We want the wrist socket of an indicator stand to turn on the end of its arm, and to lock there when the arm's inner rod is pressed. Your part is the journal that it turns on.

Datum is the wrist ball's centre, arm upward. The arm's end face is at 15.5 mm, 12 mm across, tapped M10 × 1, 15 mm deep. The socket's cap surrounds you: an 11 mm bore from 15.3 mm down to 14.1 mm, then a cone at 15° to the axis that opens to 13.2 mm at 10 mm. A cup rises to 9.5 mm when locked and needs 0.5 mm of travel.

A 6 mm rod slides through your centre and must be guided. Locking pulls the cap away from the arm with 2.4 kN, all of it through your part. It goes in from the cap's open side. 4,000 a year.

The part is a hollow shoulder screw. Its head is a 15° cone that matches the cap's, so the 2.4 kN that pulls the cap also jams it. With friction of 0.1 and a mean radius of 6 mm it holds 0.1 × 2.4 kN × 6 mm / sin 15° = 5.6 N·m, and it is still steep enough to let go.

Above the cone, a 10.95 mm shank runs in the 11 mm bore and seats on the arm. The spigot is 12.5 mm long, short of the 15 mm thread. The head starts at 10 mm, which gives the cup its travel, and a slot 2 mm wide and deep takes the driver. The thread takes medium thread lock, as a hard twist on the locked socket could otherwise unscrew the part from the arm before the cone slips.

The bore is 6.2 mm to guide the rod. That leaves a 1.2 mm wall at the thread's relief: 28 mm², or 86 MPa. I choose tempered 42CrMo4 for this thin section, turned, slotted and blackened.

The model, in CadQuery:

```python
"""Upper swivel."""

from math import radians, tan
import cadquery as cq

RELIEF = {0.5: 0.9, 0.75: 0.9, 1: 1.3}
TOP = 15.5
FLOOR = 10
ROOM = 13.2
JOURNAL = 11
ARM_THREAD = 10
PITCH = 1
SPIGOT_L = 12.5
GUIDE_D = 6.2
CUP_PLAY = 0.2
SWIVEL_ANGLE = 15
SWIVEL_PLAY = 0.05
SLOT = 2


def core(d, pitch):
    """Radius of a thread's relief."""
    return d / 2 - 0.7 * pitch


def spigot(d, pitch, shoulder, tip):
    """Outline of a threaded end, from its chamfer to the relief at the shoulder."""
    way, r, root = (1 if shoulder > tip else -1), d / 2, core(d, pitch)
    return [
        (root, tip),
        (r, tip + way * (r - root)),
        (r, shoulder - way * RELIEF[pitch]),
        (root, shoulder - way * RELIEF[pitch]),
        (root, shoulder),
    ]


def swivel_cone(d):
    """The point at diameter d of the cone between swivel and cap."""
    return d / 2, FLOOR + (ROOM - d) / 2 / tan(radians(SWIVEL_ANGLE))


tip, shank, head = TOP + SPIGOT_L, JOURNAL - SWIVEL_PLAY, ROOM - CUP_PLAY

profile = [
    (GUIDE_D / 2, tip),
    *spigot(ARM_THREAD, PITCH, TOP, tip),
    (shank / 2, TOP),
    swivel_cone(shank),
    swivel_cone(head),
    (head / 2, FLOOR),
    (GUIDE_D / 2, FLOOR),
]
slot = cq.Workplane("XY", origin=(0, 0, FLOOR)).box(ROOM, SLOT, SLOT, centered=(True, True, False))

result = (
    cq.Workplane("XZ")
    .polyline(profile)
    .close()
    .revolve(360, (0, 0, 0), (0, 1, 0))
    .cut(slot)
)
```
